The user of a bench vacuum pump reads the oil level through a round glass in the tank's rear wall, and this part holds the glass in place. The glass, 27 mm across and 3 mm thick, lies between two 1.5 mm rubber gaskets of 21 mm bore in a seat 27.4 mm across and 5.4 mm deep; around it the wall is flat, with three M3 threads, 6 mm deep and evenly spaced on a 17 mm radius from the glass's centre. The 21 mm window must stay clear, the gaskets must be pressed evenly, and the outside meets room air and the odd drip of oil; 3,000 are needed a year.

Glass and gaskets stand 3 + 2 x 1.5 = 6 mm high in a 5.4 mm seat. A flat ring screwed down until it touches the wall therefore squeezes each gasket from 1.5 to 1.2 mm, and the glass cannot be overtightened. Nothing in the shape needs a third dimension, so it is laser cut from S235 sheet and painted against rust.

The bore is 21 mm, the same as the gaskets', so the whole window shows and the rubber is backed over its full 3 mm width. The outside is 42 mm, which leaves 2.3 mm of steel beyond the 3.4 mm screw holes and carries the screw heads fully.

The sheet is 3 mm thick. It has to press on the rubber between screws that stand 2 x 17 x sin 60° = 29 mm apart, and with M3 x 8 screws it leaves 5 mm in the 6 mm threads.

The model, in build123d:

```python
"""Sight ring."""

from math import cos, radians, sin
from build123d import *

CLEAR = {3: 3.4, 4: 4.5, 5: 5.5, 6: 6.6}


def polar(r, *angles):
    return [(r * cos(radians(a)), r * sin(radians(a))) for a in angles]


SIGHT_D = 21
SIGHT_RING_D = 42
SIGHT_RING_T = 3
SIGHT_SCREWS = polar(17, 90, 210, 330)


def disc(d, hole=0, screws=(), flats=0):
    with BuildSketch() as outline:
        Circle(d / 2)
        if flats:
            Rectangle(flats, d + 2, mode=Mode.INTERSECT)
        if hole:
            Circle(hole / 2, mode=Mode.SUBTRACT)
        for place in screws:
            with Locations(place):
                Circle(CLEAR[3] / 2, mode=Mode.SUBTRACT)
    return outline.sketch


outline = disc(SIGHT_RING_D, SIGHT_D, SIGHT_SCREWS)
thickness = SIGHT_RING_T

with BuildPart() as piece:
    extrude(outline, thickness)

result = piece.part
```
